- Centre section of a small RC servo's housing: motor and angle sensor below, gears above. 60,000 a year.
- Datum: x, y from the case's centre, z from the housing's bottom. Covers, 35 x 15 mm, meet it at z 2.5 and 15.5; dust stays out.
- Motor, x 8.1, front at z 14.5: 12 mm can, 12 long, 11.2 over flats facing ±x, nose 2.8 x 0.7, notch at y 5.5. Must fit one way only.
- Sensor, x -8, top at z 14.5: 9 x 4.5 mm, screw lug at x -1.6. A 2.2 mm coupling rises from it.
- Output bearing, bore 4, width 2, from z 17.5: 60 N sideways.
- Gear pins, 1.2 mm: x 1.1 from z 13.6 (45 N); x 8.1 from z 17.6.
- The gear at x 8.1 turns over its pin's foot: 4.65 mm bore from z 16.8, closed at z 19.4.
- A 12.5 mm wheel at x 1.1, z 15.7 to 16.5, meets the motor's 2.3 mm pinion.
- Four 1.7 mm screws on 30.6 x 10.6.
- Board top at z 2.5, pushed upward; lead bush 5.6 x 2.4 at z 3.2, -x end.

One piece has to place the motor, sensor, bearing and pin feet, so all their seats are in one moulding of PA6-GF30. A 1 mm deck at z 14.5 to 15.5 carries them.

The bearing sits on a 4 mm boss with a 2.5 mm bore for the coupling. At its foot, 60 N x 3 mm over 5.3 mm³ gives 34 MPa. The sensor's ring and its web stiffen the deck underneath.

The second pin stands right above the motor pinion, so a hood bridges the pinion. Its side is open where the wheel reaches in. The wheel goes in 0.7 mm to one side and slides under, and the bearing boss's shoulder is cut away for that.

Walls on the motor's flats and a key in its notch fix its orientation. Two ledges at x -8 stop the board at z 2.5, and the back of the motor stops its other end there. Lips 0.5 mm high step the upper seam, and a rebate takes the lower cover's lip. Half a degree of draft lets the deep pocket release.

CAD program (CadQuery, mm):

```python
"""Middle case."""

import math
import cadquery as cq

LENGTH = 35
WIDTH = 15
CORNER = 1.2
WALL = 1.0
DRAFT = 0.5
SLOPE = math.tan(math.radians(DRAFT))
BOTTOM_SEAM, DECK = 2.5, 15.5  # heights of the two seams; the gear deck is level with the upper one
DECK_UNDER = DECK - WALL
SEAM_BREAK = 0.15
LIP_SET, LIP_H, LIP_PLAY, LIP_BREAK = 0.55, 0.5, 0.05, 5.2  # stepped joints, broken at the corners
LEAD_IN = 0.3
RELIEF = 0.1
OUTPUT_X = -8
STAGE_3 = {"module": 0.4, "pinion": 8, "wheel": 27}
STAGE_4 = {"module": 0.65, "pinion": 9, "wheel": 19}
MIDDLE_X = OUTPUT_X + STAGE_4["module"] * (STAGE_4["pinion"] + STAGE_4["wheel"]) / 2
MOTOR_X = MIDDLE_X + STAGE_3["module"] * (STAGE_3["pinion"] + STAGE_3["wheel"]) / 2
END_PLAY = 0.05
PAD_D, PAD_H = 2.6, 0.15  # thrust pad on the deck
HOOD_D, HOOD_NOSE_D, HOOD_CEILING, HOOD_TOP = 4.3, 2.7, 16.85, 19.4  # carries the second pin over the motor pinion
PIN_D = 1.2
MIDDLE_PIN_L, SECOND_PIN_L, PIN_TOP = 14, 10, 27.6
PIN_FLOOR = 0.8
PIN_MOUTH_D = 1.5
FIRST_ROOM_D, FIRST_SIDESTEP = 12.9, 0.7  # the first gear drops in beside its place and slides under the hood
OUTPUT_Z = 17.5
LOWER_BEARING = (4, 7, 2)  # MR74
BEARING_PLAY = 0.01
BOSS_SHOULDER_D, BOSS_BORE = 4.9, 2.5
SCREW_X, SCREW_Y = 30.6, 10.6
SCREW_CLEAR = 1.9
SCREW_ROOM = 0.55
POST_D = 4
MOTOR_D = 12
MOTOR_FLATS = 11.2
MOTOR_NOSE_D = 2.8
MOTOR_NOSE_PLAY = 0.02
HOOD_BORE = MOTOR_NOSE_D + MOTOR_NOSE_PLAY
MOTOR_KEY_Y, MOTOR_KEY_W, MOTOR_KEY_H = 5.5, 1, 1  # enters the can's notch on the side of its plus tag
CRADLE_Z, RIB_T, GLUE_GAP = 5, 0.9, 0.1
POT_D = 9
POT_H = 4.5
POT_Z = DECK_UNDER - POT_H
POT_SCREW_X = OUTPUT_X + 6.4
POT_SCREW_L = 4
POT_LUG_T = 0.8
POT_SCREW_PILOT = 1.2
POT_RING_H, POT_PLAY, POT_BOSS_D = 3.5, 0.15, 3.2
BOSS_TOP = OUTPUT_Z + LOWER_BEARING[2] - RELIEF
LEDGE_Y = 5.5
WIRE_D = 1.3
BUSH_W = 5.6
BUSH_H = 2.4
LEAD_Z = BOTTOM_SEAM + WIRE_D / 2 + END_PLAY  # the lead lies on the board and leaves straight
WAIST = (DECK - BOTTOM_SEAM) * SLOPE  # the middle case narrows by this on each side toward the bottom


def at(x, z):
    """A horizontal workplane with its origin on the centre line of the case."""
    return cq.Workplane("XY", origin=(x, 0, z))


def tapered(diameter, height):
    """A drafted pin or boss: foot radius, top radius and height."""
    return diameter / 2, diameter / 2 - height * SLOPE, height


def flared(diameter, height):
    """A drafted pin or boss that is widest at its top."""
    return diameter / 2 - height * SLOPE, diameter / 2, height


def cone(x, z, foot_radius, top_radius, height):
    return cq.Solid.makeCone(foot_radius, top_radius, height, cq.Vector(x, 0, z))


def lip_outline(outer, inner, play=0.0):
    """The lip of a stepped joint, along the four walls between the corner posts."""
    return (
        cq.Sketch()
        .rect(LENGTH - 2 * outer, WIDTH - 2 * outer)
        .rect(LENGTH - 2 * inner, WIDTH - 2 * inner, mode="s")
        .rarray(SCREW_X, SCREW_Y, 2, 2)
        .rect(LIP_BREAK - 2 * play, LIP_BREAK - 2 * play, mode="s")
        .reset()
    )


depth = DECK_UNDER - BOTTOM_SEAM
pot_lug_top = POT_Z + POT_LUG_T
middle_pin_z, second_pin_z = PIN_TOP - MIDDLE_PIN_L, PIN_TOP - SECOND_PIN_L

outline = cq.Sketch().rect(LENGTH, WIDTH).vertices().fillet(CORNER).reset()
case = (
    at(0, DECK)
    .placeSketch(outline)
    .extrude(BOTTOM_SEAM - DECK, taper=DRAFT)
    .faces("<Z or >Z")
    .edges()
    .chamfer(SEAM_BREAK)
)

# Room for motor, potentiometer and board, with corner posts and the ledges that hold the board down
room = (
    cq.Sketch()
    .rect(LENGTH - 2 * (WAIST + WALL), WIDTH - 2 * (WAIST + WALL))
    .rarray(SCREW_X, SCREW_Y, 2, 2)
    .circle(POST_D / 2, mode="s")
    .reset()
    .push([(OUTPUT_X, -LEDGE_Y - WALL), (OUTPUT_X, LEDGE_Y + WALL)])
    .rect(RIB_T, 2 * WALL, mode="s")
    .reset()
    .clean()
)
case = case.cut(at(0, BOTTOM_SEAM).placeSketch(room).extrude(depth, taper=DRAFT))
groove = lip_outline(WAIST + LIP_SET - LIP_PLAY, WAIST + WALL + RELIEF, RELIEF)
case = case.cut(at(0, BOTTOM_SEAM).placeSketch(groove).extrude(LIP_H + RELIEF))
case = case.cut(at(-LENGTH / 2, LEAD_Z).box(3 * WALL, BUSH_W, BUSH_H))

# Cradle: two walls on the motor's flats with lead-ins, two ribs, and the key that takes the motor one way round only
wall_x = (MOTOR_FLATS + 2 * GLUE_GAP + WALL) / 2
rib_y = (MOTOR_D + 2 * GLUE_GAP + WALL) / 2
cradle = (
    at(MOTOR_X, DECK_UNDER)
    .pushPoints([(-wall_x, 0), (wall_x, 0)])
    .rect(WALL, SCREW_Y + POST_D - WALL / 2)
    .pushPoints([(0, -rib_y), (0, rib_y)])
    .rect(2 * WALL, WALL)
    .extrude(CRADLE_Z - DECK_UNDER, taper=DRAFT)
    .edges(
        cq.selectors.BoxSelector(
            (MOTOR_X - MOTOR_D / 2, -1, CRADLE_Z - 0.1),
            (MOTOR_X + MOTOR_D / 2, 1, CRADLE_Z + 0.1),
        )
    )
    .chamfer(LEAD_IN)
)
key = cq.Workplane("XY", origin=(MOTOR_X, MOTOR_KEY_Y, DECK_UNDER - MOTOR_KEY_H)).box(
    MOTOR_KEY_W, WALL, MOTOR_KEY_H, centered=(True, False, False)
)
case = case.union(cradle).union(key)

# Seat of the potentiometer, which with its web stiffens the deck under the output; its screw boss; boss of the middle pin
web_l = LENGTH / 2 + OUTPUT_X - WALL / 2
web = at(OUTPUT_X - web_l / 2, DECK_UNDER).rect(web_l, RIB_T).extrude(-POT_RING_H, taper=DRAFT)
seat_z = DECK_UNDER - POT_RING_H
seat_mouth_d = POT_D + POT_PLAY + 2 * POT_RING_H * SLOPE
seat = (
    cq.Workplane(obj=cone(OUTPUT_X, seat_z, *flared(POT_D + 2 * WALL, POT_RING_H)))
    .union(web)
    .cut(cq.Workplane(obj=cone(OUTPUT_X, seat_z, *tapered(seat_mouth_d, POT_RING_H))))
    .faces("<Z")
    .edges(cq.selectors.RadiusNthSelector(0))
    .chamfer(LEAD_IN)
)
middle_boss_h = DECK_UNDER - middle_pin_z + PIN_FLOOR
case = (
    case.union(seat)
    .union(cq.Workplane(obj=cone(POT_SCREW_X, pot_lug_top, *flared(POT_BOSS_D, DECK_UNDER - pot_lug_top))))
    .union(at(MIDDLE_X - RELIEF, DECK_UNDER).circle(PAD_D / 2).extrude(-middle_boss_h))
    .cut(
        cq.Workplane(
            obj=cone(POT_SCREW_X, pot_lug_top, *tapered(POT_SCREW_PILOT, POT_SCREW_L - POT_LUG_T + SCREW_ROOM))
        )
    )
)

# On the deck: lip, boss of the lower bearing with its shoulder and ribs, hood
deck_rib_l = LENGTH / 2 + OUTPUT_X - WALL
lip = (
    lip_outline(LIP_SET, WALL + END_PLAY)
    .push([(OUTPUT_X, 0)])
    .rect(RIB_T, WIDTH - 2 * WALL)
    .reset()
    .push([(OUTPUT_X - deck_rib_l / 2, 0)])
    .rect(deck_rib_l, RIB_T)
    .reset()
    .clean()
)
shoulder = (
    at(OUTPUT_X, DECK)
    .circle(BOSS_SHOULDER_D / 2)
    .extrude(OUTPUT_Z - DECK)
    .cut(at(MIDDLE_X - FIRST_SIDESTEP, DECK).circle(FIRST_ROOM_D / 2).extrude(OUTPUT_Z - DECK))
)
bearing_boss = (
    at(OUTPUT_X, DECK)
    .circle((LOWER_BEARING[0] - BEARING_PLAY) / 2)
    .extrude(BOSS_TOP - DECK)
    .faces(">Z")
    .edges()
    .chamfer(LEAD_IN)
)
hood_h = HOOD_TOP - PAD_H - DECK
hood = cq.Workplane(obj=cone(MOTOR_X, DECK, *tapered(HOOD_D, hood_h))).cut(
    cq.Workplane(obj=cone(MIDDLE_X, DECK, FIRST_ROOM_D / 2, FIRST_ROOM_D / 2 + hood_h * SLOPE, hood_h))
)
case = (
    case.union(at(0, DECK).placeSketch(lip).extrude(LIP_H))
    .union(shoulder)
    .union(bearing_boss)
    .union(hood)
    .union(cq.Workplane(obj=cone(MOTOR_X, HOOD_CEILING, *tapered(HOOD_NOSE_D, HOOD_TOP - HOOD_CEILING))))
    .union(at(MIDDLE_X, DECK).circle(PAD_D / 2).extrude(PAD_H))
)

# Bores
case = (
    case.cut(cq.Workplane(obj=cone(OUTPUT_X, DECK_UNDER, *tapered(BOSS_BORE, BOSS_TOP - DECK_UNDER))))
    .cut(at(MOTOR_X, DECK_UNDER).circle(HOOD_BORE / 2).extrude(HOOD_CEILING - DECK_UNDER))
    .cut(cq.Workplane(obj=cone(MOTOR_X, DECK_UNDER, HOOD_BORE / 2 + LEAD_IN, HOOD_BORE / 2, LEAD_IN)))
)
for x, floor, mouth in ((MIDDLE_X, middle_pin_z, DECK + PAD_H), (MOTOR_X, second_pin_z, HOOD_TOP)):
    case = (
        case.copyWorkplane(at(x, mouth))
        .pushPoints([(0, 0)])
        .cskHole(PIN_D, PIN_MOUTH_D, 60, depth=mouth - floor)
    )
screw_holes = (
    at(0, BOTTOM_SEAM)
    .rarray(SCREW_X, SCREW_Y, 2, 2)
    .circle(SCREW_CLEAR / 2 + WAIST)
    .extrude(DECK - BOTTOM_SEAM, taper=DRAFT)
)
case = case.cut(screw_holes)

result = case
```
